We need the lid that closes a waterproof servo from below, 50,000 a year, IP67. Datum: case centre at the seam, x towards the output. The case's rim is 40.7×20.5. Its tongue, 0.6 wide and 0.5 high, presses a gasket loop 39.1×18.9 outside, 0.7 wide and 1.3 high, which wants about a quarter of squeeze; the loop's corners are cut off at 45° by 5.4 and rounded to 2.5. Four 2 mm screws stand at 35.9×15.7; their heads, 3.4×1.3, bear 3.1 below the seam. The motor's can, 17.1 across at x −9.35, ends 2.8 below the seam, and its rear boss and tags end 4.0 below. A circuit board must be held up against ledges at x 1.0 and 10.8, which start 6.5 and 6.3 mm either side of the centreline; its underside is 5.5 above the seam. The lead's rubber grommet rests on the rim at the +x end. Stay within 6 mm below the seam.

The lid must seal, hold the board and clear the motor in very little height. I mould it in PA6-GF30, parted at the rim, 5.3 mm deep.

The groove is 0.7 wide and 1.5 deep, so with the tongue in it the gasket keeps 1.0 of its 1.3 mm, a squeeze of 23 %. The screws stand outside the loop and need no seals. Beside the motor, clearing the can would leave 0.15 mm of the groove's inner wall. I leave that wall out for 6 mm and let the can do its work.

The floor is 1.3 mm, with a well 0.3 deep that keeps the motor's rear boss clear. Four posts rise opposite the ledges and end 0.2 mm below the board. A dab of neutral-curing silicone sealant on each, still wet when the lid goes on, fills the gap and holds the board up. Posts that nip the board by 0.04 mm wouldn't be sure: a 1 mm board varies by 0.1 mm either way, so a thin one would be 0.06 mm loose, and a thick one would be overlapped by 0.14 mm and could hold the rim open. With the shorter posts, the same boards leave a gap of 0.1 to 0.3 mm. The corners are stepped by 1.4 mm and the head seats go 0.8 deeper, which keeps the heads 0.9 mm above the base.

The part in FreeCAD (millimetres):

```python
"""Bottom cover. Its z = 0 is the base, with z up into the case; the seam, the brief's datum, is at z = 5.3."""

import FreeCAD as App
import Part
from FreeCAD import Vector
from math import radians, sqrt, tan

LENGTH = 40.7
WIDTH = 20.5
CORNER_R = 1.2
DRAFT = 0.5
LOWER_SEAM = 5.3
BASE_BEVEL = 0.8
STEP_W, STEP_Z = 4.5, 1.4  # the cover's stepped corners
OUTPUT_X = 10.1
JOINT_LENGTH, JOINT_WIDTH, JOINT_CORNER = 39.1, 18.9, 5.4  # the groove's outer wall
JOINT_R = 2.5
GROOVE_W = 0.7
GROOVE_WALL = 0.9
TONGUE_H = 0.5
GASKET_H = 1.3
GASKET_SQUEEZE = 0.3
GROOVE_DEPTH = TONGUE_H + GASKET_H - GASKET_SQUEEZE
SCREW_X, SCREW_Y = 35.9, 15.7
SCREW_Z = 2.2
SCREW_SEAT_D = 3.6
SCREW_CLEAR_D = 2.2
FLOOR_T = 1.3
WELL_D = 14
WELL_DEPTH = 0.3
WINDOW_L = 6
DECK_Z = 22.5
LEAD_IN = 0.2
MESH_1_CENTRES = 8.55
MESH_4_CENTRES = 10.9
CENTRE_X = OUTPUT_X - MESH_4_CENTRES
MOTOR_X = CENTRE_X - MESH_1_CENTRES
MOTOR_D = 17.1
MOTOR_L = 20
MOTOR_PLAY = 0.1
BOARD_Z = 10.8
LEDGES, LEDGE_T = (1.0, 10.8), 1.4  # x of each
POST_Y = 6.6
POST_W = 2.0
BOARD_GAP = 0.2  # filled with sealant, as the board's thickness varies by 0.1 either way


def lean(height):
    """What the draft takes off a width over this height."""
    return 2 * height * tan(radians(DRAFT))


def case_outline(rise):
    """The case's section, so far along its drafted walls from the lower seam."""
    r = CORNER_R - lean(rise) / 2
    x = (LENGTH - lean(rise)) / 2 - r
    y = (WIDTH - lean(rise)) / 2 - r
    z = LOWER_SEAM - rise
    arcs = [
        Part.makeCircle(r, Vector(cx, cy, z), Vector(0, 0, 1), 90 * i, 90 * (i + 1))
        for i, (cx, cy) in enumerate(((x, y), (-x, y), (-x, -y), (x, -y)))
    ]
    edges = []
    for i, arc in enumerate(arcs):
        following = arcs[(i + 1) % 4]
        edges += [arc, Part.makeLine(arc.Vertexes[-1].Point, following.Vertexes[0].Point)]
    return Part.Wire(edges)


def joint_block(inset, z, height):
    """A block whose outline follows a gasket's groove, which passes inside the corner screws."""
    x = JOINT_LENGTH / 2 - inset
    y = JOINT_WIDTH / 2 - inset
    c = JOINT_CORNER - inset * (2 - sqrt(2))
    points = [
        (x, y - c), (x - c, y), (c - x, y), (-x, y - c),
        (-x, c - y), (c - x, -y), (x - c, -y), (x, c - y),
    ]
    points = [Vector(px, py, z) for px, py in points]
    block = Part.Face(Part.makePolygon(points + points[:1])).extrude(Vector(0, 0, height))
    uprights = [e for e in block.Edges if e.BoundBox.ZLength > height / 2]
    return block.makeFillet(JOINT_R - inset, uprights)


def rectangle(length, width, x, y, z):
    """A rectangular wire about this centre."""
    a, b = length / 2, width / 2
    points = [
        Vector(x - a, y - b, z), Vector(x + a, y - b, z),
        Vector(x + a, y + b, z), Vector(x - a, y + b, z),
    ]
    return Part.makePolygon(points + points[:1])


cover = Part.makeLoft([case_outline(0), case_outline(LOWER_SEAM)], True, True)
cover = cover.makeChamfer(BASE_BEVEL, [e for e in cover.Edges if e.CenterOfMass.z < 0.01])

# Stepped corners
for x in (-LENGTH / 2, LENGTH / 2):
    for y in (-WIDTH / 2, WIDTH / 2):
        step = Part.makeBox(2 * STEP_W, 2 * STEP_W, STEP_Z, Vector(x - STEP_W, y - STEP_W, 0))
        uprights = [e for e in step.Edges if e.BoundBox.ZLength > STEP_Z / 2]
        cover = cover.cut(step.makeFillet(SCREW_SEAT_D / 2 + LEAD_IN, uprights))

# Gasket groove and tray, which is eased for the motor's can
groove_z = LOWER_SEAM - GROOVE_DEPTH
groove = joint_block(0, groove_z, GROOVE_DEPTH).cut(joint_block(GROOVE_W, groove_z, GROOVE_DEPTH))
cover = cover.cut(groove)
tray = joint_block(GROOVE_W + GROOVE_WALL, FLOOR_T, LOWER_SEAM - FLOOR_T)
tray = tray.makeFillet(FLOOR_T / 2, [e for e in tray.Edges if e.CenterOfMass.z < FLOOR_T + 0.01])
cover = cover.cut(tray)
can_z = DECK_Z - MOTOR_L - LEAD_IN
cover = cover.cut(Part.makeCylinder((MOTOR_D + MOTOR_PLAY) / 2, LOWER_SEAM, Vector(MOTOR_X, 0, can_z)))

# At its two flanks the can itself is the groove's inner wall
window_w = JOINT_WIDTH - GROOVE_W
window_corner = Vector(MOTOR_X - WINDOW_L / 2, -window_w / 2, groove_z)
cover = cover.cut(Part.makeBox(WINDOW_L, window_w, GROOVE_DEPTH, window_corner))

# Posts that hold the board up by a dab of sealant, one opposite each of its ledges
post_top = BOARD_Z - BOARD_GAP
taper = lean(post_top - FLOOR_T)
posts = []
for x in LEDGES:
    for y in (-POST_Y - POST_W / 2, POST_Y + POST_W / 2):
        foot = rectangle(LEDGE_T, POST_W, x, y, FLOOR_T)
        head = rectangle(LEDGE_T - taper, POST_W - taper, x, y, post_top)
        posts.append(Part.makeLoft([foot, head], True, True))
cover = cover.multiFuse(posts).removeSplitter()

# Well for the motor's rear boss and tags
well_base = Vector(MOTOR_X, 0, FLOOR_T - WELL_DEPTH)
cover = cover.cut(Part.makeCone(WELL_D / 2 - WELL_DEPTH, WELL_D / 2, WELL_DEPTH, well_base))

# Head seats and screw holes, which lie outside the gaskets and need no seals
for x in (-SCREW_X / 2, SCREW_X / 2):
    for y in (-SCREW_Y / 2, SCREW_Y / 2):
        for d, depth in ((SCREW_SEAT_D, SCREW_Z), (SCREW_CLEAR_D, LOWER_SEAM)):
            cover = cover.cut(Part.makeCylinder(d / 2, depth, Vector(x, y, 0)))

result = cover.removeSplitter()
Part.show(result)
```
